The robot's cables lie in a coil inside the base and go up through the hollow waist. I want them carried up by something that turns with the frame, ±165°, so they don't twist on the way.

Measure down from a pad on the frame, with the waist axis as centre, in mm. The pad has two M8 threads at x = ±11, y = −87. The waist's tube has a bore of 110 and runs from 4 to 248 down. Besides your piece, a cable bundle 30 thick must fit in it. At 329 down a cable clamp holds the bundle. Its ring is at y = −94, and its M8 stem points to the axis and ends at y = −44. The coil's floor is 416 down.

The coil pushes on the clamp with up to 100 N along x and 30 N along y. 300 a year.

A hanging strip does this: it is screwed on above and carries the clamp at its lower end. I cut it from 6 mm mild steel, 44 wide, and bend it once for the foot.

It hangs from y = −44 to −38. Its corners then lie 49 from the axis, 6 inside the tube, and the rest of the bore is free for the bundle, which is tied to its inner face. The strip ends 345 down, so the coil below has 71 of height to itself.

I turn its width along x, because the coil pushes hardest that way. 100 N on 329 is 33 N m, and a section 6 by 44 on edge takes it at 17 MPa. The same 33 N m twists the flat foot between the bend and the pad. That is the hardest-worked spot, at 68 MPa in shear, half of what makes mild steel yield. Along y the strip is soft: 30 N gives 37 MPa and, as the foot bends too, moves the clamp by about 3. At the tube's lower end that is about 2, still clear of the tube.

Two holes of 9 take the foot's screws and one the clamp's.

CAD program (FreeCAD, mm):

```python
"""Harness guide. It hangs from the frame through the waist and turns the harness with it, so that the cables aren't twisted in the tube. It is built where it stands: z runs up the waist's axis from the floor, and the pad's face is at z = 434."""

from math import cos, radians, sin

import FreeCAD as App
import Part
from FreeCAD import Vector

UP = Vector(0, 0, 1)
LEFT = Vector(0, 1, 0)
FRONT = Vector(1, 0, 0)


def polar(r, angle, centre=(0, 0)):
    return centre[0] + r * cos(radians(angle)), centre[1] + r * sin(radians(angle))


def circle(d, count, start=0, centre=(0, 0)):
    return [polar(d / 2, start + 360 * k / count, centre) for k in range(count)]


def level(points, z):
    return [Vector(x, y, z) for x, y in points]


GUIDE_PAD, GUIDE_PAD_TOP = (44, 38, 6, (0, -87)), 434  # for the harness guide
FRAME_GUIDE_TAPS = level(circle(22, 2, 0, GUIDE_PAD[3]), GUIDE_PAD_TOP)
GUIDE_T = 6
GUIDE_WIDTH = 44
GUIDE_Y = -44
GUIDE_CLAMP_Z = 105


def drill(at, way, d, depth):
    """A through hole's tool: at is the mouth, way the way into the metal."""
    return Part.makeCylinder(d / 2, depth + 2, at - way, way)


def strip(points, t, x):
    """The edge of a sheet bent once, from upright to level: points (y, z) run along its outer face with the metal on their left; the inner radius is t."""
    (_, bottom), (back, top), (front, _) = points
    y, z = back - 2 * t, top - 2 * t  # centre of the bend

    def bend(r):
        return [Vector(x, *polar(r, angle, (y, z))) for angle in (0, 45, 90)]

    outer, inner = bend(2 * t), bend(t)
    ends = [Vector(x, front, top), Vector(x, front, top - t)]
    feet = [Vector(x, back - t, bottom), Vector(x, back, bottom)]
    curves = [
        Part.LineSegment(feet[1], outer[0]),
        Part.Arc(*outer),
        Part.LineSegment(outer[2], ends[0]),
        Part.LineSegment(ends[0], ends[1]),
        Part.LineSegment(ends[1], inner[2]),
        Part.Arc(*inner[::-1]),
        Part.LineSegment(inner[0], feet[0]),
        Part.LineSegment(feet[0], feet[1]),
    ]
    return Part.Face(Part.Wire([c.toShape() for c in curves]))


GUIDE_PATH = [(GUIDE_Y + GUIDE_T, GUIDE_CLAMP_Z - 16), (GUIDE_Y + GUIDE_T, GUIDE_PAD_TOP + GUIDE_T), (GUIDE_PAD[3][1] - GUIDE_PAD[1] / 2, GUIDE_PAD_TOP + GUIDE_T)]
GUIDE_HOLES = [drill(at, UP, 9, GUIDE_T) for at in FRAME_GUIDE_TAPS] + [drill(Vector(0, GUIDE_Y, GUIDE_CLAMP_Z), LEFT, 9, GUIDE_T)]

part = strip(GUIDE_PATH, GUIDE_T, -GUIDE_WIDTH / 2).extrude(FRONT * GUIDE_WIDTH)
result = part.cut(GUIDE_HOLES)
Part.show(result)
```
